A hinged furnace lid is stopped at 65° by a stainless stay that swings with it. The stay is 4 mm thick and has a curved slot 10.5 mm wide, at 62 mm radius from the hinge. It moves in a plane 1 mm off the heater's end wall. Design the fixed pin that the slot runs along and finally strikes. It must also keep the stay from drifting outward off the wall.

The wall offers an M5 thread, 6 mm long, behind a 1.5 mm sheet with a clearance hole. With the gas strut pushing and an operator shoving the lid handle at 60 N, the slot's end presses on the pin with about 540 N. The area is warm and dry, and nobody will oil it. Two pins a machine make 120 a year.

I make a shouldered bush that a countersunk M5 screw clamps to the wall. Its shank is 10 mm across, so the slot has 0.5 mm of play. It is 5.5 long: 1 mm gap, 4 mm stay and 0.5 mm to run free when the screw is tight.

The head is 18 across and 3 thick. It overlaps the slot by almost 4 mm on each side, which holds the stay in. The 90° countersink is 2.85 deep, so it fits within the head and leaves no screw head to catch a sleeve.

At 540 N the shank bears on the stay with 540 / (10 x 4) = 13.5 MPa, which is little for brass. Brass also slides dry on stainless without seizing, as steel on steel might. C360 cuts freely, and the whole bush is finished in one set-up on the lathe before it is parted off.

The part in CadQuery (millimetres):

```python
"""Stay bush."""

import cadquery as cq

CLEAR = {3: 3.4, 4: 4.5, 5: 5.5, 6: 6.6, 8: 9}
COUNTERSINK = {5: 11.2}  # for ISO 10642 heads
STAY_BUSH = (10, 5.5)
STAY_HEAD = (18, 3)

pin = (
    cq.Workplane("XY")
    .circle(STAY_BUSH[0] / 2)
    .extrude(STAY_BUSH[1])
    .faces(">Z")
    .workplane()
    .circle(STAY_HEAD[0] / 2)
    .extrude(STAY_HEAD[1])
    .faces(">Z")
    .workplane()
    .cskHole(CLEAR[5], COUNTERSINK[5], 90)
)

result = pin
```
